The base carries the swinging head of a table tennis ball launcher on three screwed-on legs. Heights are from the table, radii from the swing axis, angles anticlockwise from the front leg as seen from above.
- Head: a bore, 28.4 mm across at 61 and narrowing to 28.0 at 76, swings ±15.4°. It rests on a loose ring, 44/58 mm and 1.5 mm thick, with its underside at 59.5; keep the ring centred. A skirt, 65 mm inside, hangs down to 54.
- Anchor arm: 3 mm thick, 9.2 mm hole, underside at 76. It has twelve radial grooves with 45° flanks, 1.2 mm deep and 0.8 mm wide at the floor, at radii 8.6 to 13.4. One groove lies along the arm, which points to 40°. A spring, 12 mm outside and 10 mm long, presses it with 36 N under an ST4.2 × 13 screw. It slips at up to 0.7 N m.
- Legs at 0, 120 and 240°: inner end at radius 34, 28 mm wide; 24.6 mm wide and 25 high at radius 66. ST2.9 screws at radii 43 and 61, seats at 20. Foot at radius 148.5.
- Loads: 7 N m tilting the head; 84 N under one foot.
- 20,000 a year, indoors.

Bearing, clutch teeth and leg seats have to stay in line, so one ABS moulding carries them all. Everything opens along the swing axis: the cavity forms dome, spigot and teeth, the core the hollow inside.

- **Spigot:** 28.0 mm across at its foot and 27.6 at the top, 0.2 mm clear of the bore all round, with a 2 mm wall. The 7 N m tilt gives 7,000 ÷ 990 mm³ = 7 MPa at its root. The flat 2 mm neck plate round it is too weak alone: held at radius 29.5, it would bend at 3 × 7,000 × 0.63 ÷ (π × 14 × 2²) = 75 MPa, and ABS yields at about 45. So the spigot's wall runs on 10 mm below the plate, to 47.5, with eight 1.2 mm ribs of that depth from it to the neck's wall; the worst rib sees 59 N × 15.5 mm ÷ 44 mm³ = 21 MPa.
- **Ring:** a 1 mm lip centres it and stays below its top face.
- **Clutch:** twelve teeth share 0.7 N m ÷ 11 mm = 64 N, about 5 N each. The 8.6 mm post above guides the spring and takes its screw at 89 mm.
- **Legs:** notches fit them with 0.2 mm of play at the sides, and bosses meet both screw seats. A 1.2 mm rib on either side of each leg spreads its moment into the dome. The inner boss hangs from the floor of the arched pocket: with the leg pivoting on its outer seat, 84 N × 87.5 mm ÷ 18 mm = 410 N pulls on it, and a 2 mm floor would bend at about 80 MPa. So the pockets' floors are 4 mm thick, from 33 to 37, and see about 20 MPa; they stay 4 mm clear of the leg. They cool about four times as slowly as the 2 mm shell, which 20,000 a year can bear.

Three arc grooves and three arched pockets shape the outside.

The model, in CadQuery:

```python
"""Base."""

import math
import cadquery as cq

WALL = 2
RIB = 1.2
DRAFT = 0.7
PILOT = 2.3
BOSS = 6.4
BASE_Z, NECK_R, NECK_Z = 2, 31.5, 59.5
SPIGOT_R, SPIGOT_Z = 14, 76  # the swing journal
POST_D, POST_Z = 8.6, 89  # the post on it, which carries the clutch spring
NECK_RIB_Z, NECK_RIBS = 47.5, 8  # lower edge of the spigot's wall inside the neck, and the ribs round it
BASE = [(79.5, BASE_Z), (63, 36, 45), (NECK_R + 0.2, 48.5, 3), (NECK_R, NECK_Z, 1), (SPIGOT_R, NECK_Z), (SPIGOT_R - 0.2, SPIGOT_Z, 0.8), (0, SPIGOT_Z)]
GROOVE_R, GROOVE_W, GROOVE_Z, GROOVE_ARC, GROOVE_STEP = 65, 7, 10, 57, 1.2
ARCH_W, ARCH_R, ARCH_Z, POCKET_BLEND = 30, 36, 37, 0.8
LEGS = (0, 120, 240)
LEG_ROOT, LEG_OUT, LEG_TIP = 34, 66, 156  # radii: inner end, where it leaves the dome, tip
LEG_W, TIP_W, LEG_DRAFT = 24.6, 15.6, 3
LEG_Z = 25
TIP_Z = 14
LEG_SCREW_R, COVER_SCREW_R, LEG_SEAT_Z, SINK_D = 61, 43, 20, 6.4
RING_IN = 44
RING_T = 1.5
ANCHOR_ANGLE = -50  # from +X; the front leg is on -Y, so the arm lies 40 degrees from it
TEETH, TOOTH_RS, TOOTH_H, TOOTH_TIP = 12, (9, 13), 1.2, 0.8


def tan(degrees):
    return math.tan(math.radians(degrees))


def polar(r, bearing):
    return r * math.sin(math.radians(bearing)), -r * math.cos(math.radians(bearing))


def spin(body, angle):
    return body.rotate((0, 0, 0), (0, 0, 1), angle)


def group(bodies):
    """One workplane that holds all the bodies, to be joined or cut in one go."""
    return cq.Workplane().newObject([body.val() for body in bodies])


def outline(plane, corners):
    """Closed lines through corners (u, v, radius), with an arc at each that has a radius."""
    points, marks = [cq.Vector(c[0], c[1]) for c in corners], []
    for k, (p, c) in enumerate(zip(points, corners)):
        if len(c) < 3 or c[2] <= 0:
            marks.append((p, None, p))
            continue
        a, b = (points[k - 1] - p).normalized(), (points[(k + 1) % len(points)] - p).normalized()
        half = math.acos(a.dot(b)) / 2
        reach = c[2] / math.tan(half)
        marks.append((p + a * reach, p + (a + b).normalized() * (c[2] * (1 / math.sin(half) - 1)), p + b * reach))
    path, last = plane.moveTo(marks[0][0].x, marks[0][0].y), marks[0][0]
    for start, middle, end in marks:
        if (start - last).Length > 1e-6:
            path = path.lineTo(start.x, start.y)
        if middle is not None:
            path = path.threePointArc((middle.x, middle.y), (end.x, end.y))
        last = end
    return path.close()


def inset(corners, by, closed=False):
    """The corners moved to the left of their run, radii and all. The ends of an open run keep their height, or stay on the axis."""
    points, moved = [cq.Vector(c[0], c[1]) for c in corners], []
    for k, (p, c) in enumerate(zip(points, corners)):
        a, b = (p - points[k - 1]).normalized(), (points[(k + 1) % len(points)] - p).normalized()
        if not closed and k in (0, len(points) - 1):
            way = b if k == 0 else a
            moved.append((0, p.y + by * way.x) if p.x == 0 else (p.x - by / way.y, p.y))
            continue
        q = p + cq.Vector(-a.y - b.y, a.x + b.x) * (by / (1 + a.dot(b)))
        moved.append((q.x, q.y, max(c[2] - math.copysign(1, a.cross(b).z) * by, 0.3) if len(c) > 2 else 0))
    return moved


def turned(corners):
    return outline(cq.Workplane("XZ"), corners).revolve(360, (0, 0, 0), (0, 1, 0))


def skin(contour, depth):
    """The body of revolution that lies that deep inside a rising contour (r, z, radius)."""
    line = inset(contour, depth)
    return turned([(0, line[0][1]), *line])


def prism(corners, root, tip, draft=DRAFT):
    """An anticlockwise outline at height root, which shrinks by its draft on the way to height tip."""
    ends = (corners, root), (inset(corners, abs(tip - root) * tan(draft), closed=True), tip)
    wires = [outline(cq.Workplane("XY", origin=(0, 0, z)), c).val() for c, z in ends]
    return cq.Workplane(obj=cq.Solid.makeLoft(wires, True))


def box_corners(x0, x1, y0, y1):
    return [(x0, y0), (x1, y0), (x1, y1), (x0, y1)]


def post(at, root, tip, d, draft=DRAFT):
    """A drafted round boss, or the pin that cores a hole: d across at height tip."""
    height = abs(tip - root)
    return cq.Workplane(obj=cq.Solid.makeCone(d / 2 + height * tan(draft), d / 2, height, cq.Vector(at[0], at[1], root), cq.Vector(0, 0, tip - root)))


def pilot(at, mouth, floor):
    """The core hole for an ST2.9 screw: PILOT across where the thread grips."""
    return post(at, mouth, floor, PILOT + 0.08 - 2 * abs(floor - mouth) * tan(0.55), 0.55)


def bar(r0, r1, root, tip, width, bearing=0):
    """A drafted rib along a radius, as wide as width at its tip."""
    half = width / 2 + abs(tip - root) * tan(DRAFT)
    return spin(prism(box_corners(-half, half, -r1, -r0), root, tip), bearing)


def clutch_teeth(face):
    """The ring of V teeth on the spigot."""
    half = TOOTH_TIP / 2 + TOOTH_H + 0.2
    tooth = prism(box_corners(-half, half, -TOOTH_RS[1] - 0.6, -TOOTH_RS[0] + 0.6), face - 0.2, face + TOOTH_H, 45)
    return [spin(tooth, 360 / TEETH * k) for k in range(TEETH)]


def base_pockets(grown=0.0):
    """The three arc grooves between the legs, and the three arched pockets over them."""
    top, edge = NECK_Z - 8, GROOVE_R + GROOVE_W
    step = [(GROOVE_R + 0.3, GROOVE_Z, 1)] if grown else [(GROOVE_R + 0.2, GROOVE_Z + GROOVE_STEP), (GROOVE_R + GROOVE_STEP, GROOVE_Z + GROOVE_STEP, 0.6), (GROOVE_R + GROOVE_STEP + 0.1, GROOVE_Z)]
    section = [(GROOVE_R - 0.3, top), *step, (edge, GROOVE_Z, 1), (edge + 8, GROOVE_Z + 20), (edge + 8, top)]
    sector = [(0, 0), (*polar(edge + 1.5, 60 - GROOVE_ARC / 2), 2.5), polar(edge + 25, 60), (*polar(edge + 1.5, 60 + GROOVE_ARC / 2), 2.5)]
    groove = turned(inset(section, -grown, True)).intersect(prism(inset(sector, -grown, True), GROOVE_Z - grown - 1, top + 3, -1))
    half = ARCH_W / 2
    arch = prism(inset([(-half, -70), (half, -70), (half, -ARCH_R, half - 1), (-half, -ARCH_R, half - 1)], -grown, True), ARCH_Z - 2 * grown, top, -2)  # floors of twice the wall, as the legs' inner bosses hang from them
    return [spin(pocket, a) for a in LEGS for pocket in (groove, arch)]


def leg_block(side=0.0):
    """The front leg's outer shape above its sole, less side all round."""
    root = (LEG_W + (LEG_W - TIP_W) * (LEG_OUT - LEG_ROOT) / (LEG_TIP - LEG_OUT)) / 2
    plan = [(-root, -LEG_ROOT, 5), (-TIP_W / 2, -LEG_TIP, 6), (TIP_W / 2, -LEG_TIP, 6), (root, -LEG_ROOT, 5)]
    slope = cq.Plane(origin=(0, -LEG_OUT, LEG_Z), xDir=(1, 0, 0), normal=(0, TIP_Z - LEG_Z, LEG_TIP - LEG_OUT))
    above = cq.Workplane(slope).rect(2 * LEG_TIP, 2 * LEG_TIP).extrude(LEG_Z)
    return prism(inset(plan, side, True), BASE_Z, LEG_Z + 6, LEG_DRAFT).cut(above)


def leg_notches():
    return [spin(leg_block(-0.2), a) for a in LEGS]


def leg_screw_sink(bearing, grown=0.0):
    return post(polar(LEG_SCREW_R, bearing), ARCH_Z + 3, LEG_SEAT_Z + 9.5 - grown, SINK_D + 2 * grown)


def touches(edge, shape):
    """Whether the middle of the edge lies on the shape."""
    return cq.Vertex.makeVertex(*edge.positionAt(0.5).toTuple()).distance(shape) < 0.001


room = (
    skin(BASE, WALL)
    .cut(group(base_pockets(WALL)))
    .union(group(leg_notches()))
    .cut(group([post(polar(r, a), ARCH_Z + 5, LEG_SEAT_Z, BOSS) for a in LEGS for r in (LEG_SCREW_R, COVER_SCREW_R)]))
    .cut(group([leg_screw_sink(a, 1.6) for a in LEGS]))
)
# the spigot's wall runs on below the neck plate, and ribs tie it to the neck's wall
room = room.cut(post((0, 0), NECK_Z - 1, NECK_RIB_Z, 2 * SPIGOT_R).cut(post((0, 0), NECK_RIB_Z, NECK_Z - 1, 2 * (SPIGOT_R - WALL) + 0.1)))
room = room.cut(group([bar(SPIGOT_R - 1, NECK_R, NECK_Z - 1, NECK_RIB_Z, RIB, 360 / NECK_RIBS * k) for k in range(NECK_RIBS)]))
for a in LEGS:  # a rib on either side of each leg spreads its moment into the dome
    rib = bar(ARCH_R + 12, GROOVE_R + 14, ARCH_Z - 1, GROOVE_Z, RIB)
    room = room.cut(group([spin(rib.translate((side * (ARCH_W / 2 + 1), 0, 0)), a) for side in (-1, 1)]))

base = outline(cq.Workplane("YZ"), [(0, BASE_Z), *BASE]).revolve(360, (0, 0, 0), (0, 1, 0))
dome = base.shells().val()
hollows = group([*base_pockets(), *[leg_screw_sink(a) for a in LEGS]])
base = base.cut(hollows)
base = base.edges().filter(lambda e: touches(e, dome) and any(touches(e, h) for h in hollows.vals())).fillet(POCKET_BLEND)
base = base.cut(room)

# lip that centres the thrust ring
lip = cq.Workplane("XY", origin=(0, 0, NECK_Z)).circle(RING_IN / 2 - 0.2).circle(RING_IN / 2 - 0.2 - RIB).extrude(RING_T - 0.5)
base = base.union(lip)
for a in LEGS:
    base = base.cut(pilot(polar(LEG_SCREW_R, a), LEG_SEAT_Z, 30))
    base = base.cut(pilot(polar(COVER_SCREW_R, a), LEG_SEAT_Z, ARCH_Z - 2 * WALL))
base = base.union(spin(group(clutch_teeth(SPIGOT_Z)), ANCHOR_ANGLE))
base = base.union(post((0, 0), SPIGOT_Z, POST_Z, POST_D))
base = base.edges(">Z").chamfer(0.4)
base = base.cut(post((0, 0), POST_Z, SPIGOT_Z - WALL, 3.15, 0.55))

result = base
```
